We need one blade of a two-blade folding propeller, 15 inch (381 mm) in diameter with 5.2 inch (132 mm) pitch. It turns clockwise seen from above.

Measure from the pivot, which is 19 mm from the rotor's axis. The pivot is a 4 mm steel pin. The root lies between 9 mm plastic washers and must be 4 mm thick there. A 14 mm wide block in the middle of the hub ends 7.5 mm inboard of the pivot, and the blade has to swing past its corners, at least 90° each way.

A pair lifts 10.6 N at 4,300 rpm in hover and 24 N at 6,500 rpm, so each blade bears up to 12 N, centred about 114 mm out. The two blades of a pair must match within 0.02 g. They meet grass, sun and the odd knock, and crews replace them singly. Yearly quantity: 240.

240 a year is few for a mould, but milling both twisted faces of every blade would be slow, and moulded blades come out close enough in weight to pair. I choose PA6 with 30% glass, which is stiff and survives knocks. But it takes up about 2% of water from the air, which is 0.2 g on an 11 g blade and ten times what a pair may differ. So new blades are conditioned in warm, moist air before they are weighed and paired. Crews keep several spares in the same air as the aircraft, and fit one that weighs within 0.02 g of the blade that stays.

The root is 12 mm wide and 4 mm thick, rounded at 6 mm about a 4.2 mm hole, so it clears the block by 1.5 mm. From there the blade widens to a 34 mm chord (32 mm seen from above) 37 mm out, then tapers to 9.5 mm at the tip, 171.5 mm from the pivot. Thickness falls from 4 to 1 mm. The trailing edge stays at least 0.7 mm thick (0.8 mm measured upright) so that it fills, and the leading edge is rounded.

The twist follows the pitch: about 21° at the widest chord and 6° at the tip.

At the washer's edge, 12 N x 110 mm on a 12 x 4 mm section gives 41 MPa. Spin adds about 9 MPa, which leaves the total near half the strength of the moist material.

The model, in build123d:

```python
"""Blade CW."""

import math
from build123d import *

PROP_D, PROP_PITCH, PIVOT_R = 381, 132, 19
TANG_W = 12
TANG_T = 4
TANG_L = 10
PIVOT_D = 4
BLADE_L = PROP_D / 2 - PIVOT_R
BLADE_ROOT = [(TANG_L, TANG_W / 2, -TANG_W / 2, TANG_T, TANG_T, 0, 0), (19, 7.5, -10.5, 3.7, 2.4, 0.5, 0.4),
              (28, 9.5, -17.5, 3.3, 1.2, 1.2, 0.8), (37, 10, -22, 3, 0.8, 1.8, 1)]
BLADE_SPAN = [BLADE_ROOT[-1], (68, 9.5, -19, 2.6, 0.8, 1.6, 1), (100, 8.5, -16, 2.2, 0.8, 1.4, 1),
              (132, 7.5, -12.5, 1.8, 0.8, 1.1, 1), (164, 6, -9, 1.4, 0.8, 0.8, 1)]
BLADE_TIP = [BLADE_SPAN[-1], (168.5, 5.5, -8, 1.3, 0.8, 0.7, 1), (BLADE_L, 4, -5.5, 1, 0.8, 0.4, 1)]
BLADE_NOSE = 0.3  # how far the round leading edge stands out


def drill_through(points, d, plane=Plane.XY):
    with Locations(*[plane * Pos(*p) for p in points]):
        Cylinder(d / 2, 1000, mode=Mode.SUBTRACT)


def camber_line(row, hand):
    """Leading edge, crest and trailing edge of a section, as (y, z). Hand 1 turns anticlockwise from above."""
    x, lead, trail, _, _, camber, twist = row
    slope = twist * PROP_PITCH / (2 * math.pi * (x + PIVOT_R))
    crest = lead + 0.42 * (trail - lead)
    return [(hand * lead, lead * slope), (hand * crest, crest * slope + camber), (hand * trail, trail * slope)]


def aerofoil(row, hand):
    x, _, _, thick, land, _, _ = row
    upper, lower = ([(y, z + side * t / 2) for (y, z), t in zip(camber_line(row, hand), (land, thick, land))] for side in (1, -1))
    with BuildSketch(Plane.YZ.offset(x)) as sketch:
        with BuildLine():
            Spline(*upper)
            Line(upper[2], lower[2])
            Spline(*lower[::-1])
            if x > TANG_L:
                ThreePointArc(lower[0], Vector(*camber_line(row, hand)[0]) + Vector(hand * BLADE_NOSE, 0), upper[0])
            else:
                Line(lower[0], upper[0])
        make_face()
    return sketch.sketch


def blade(hand):
    with BuildPart() as part:
        with BuildSketch():
            Circle(TANG_W / 2)
            Rectangle(TANG_L, TANG_W, align=(Align.MIN, Align.CENTER))
        extrude(amount=TANG_T / 2, both=True)
        for rows in (BLADE_ROOT, BLADE_SPAN, BLADE_TIP):
            loft([aerofoil(row, hand) for row in rows])
        drill_through([(0, 0)], PIVOT_D + 0.2)
    return part.part


with BuildPart() as part:
    add(mirror(blade(1), Plane.XZ, mode=Mode.PRIVATE))

result = part.part
```
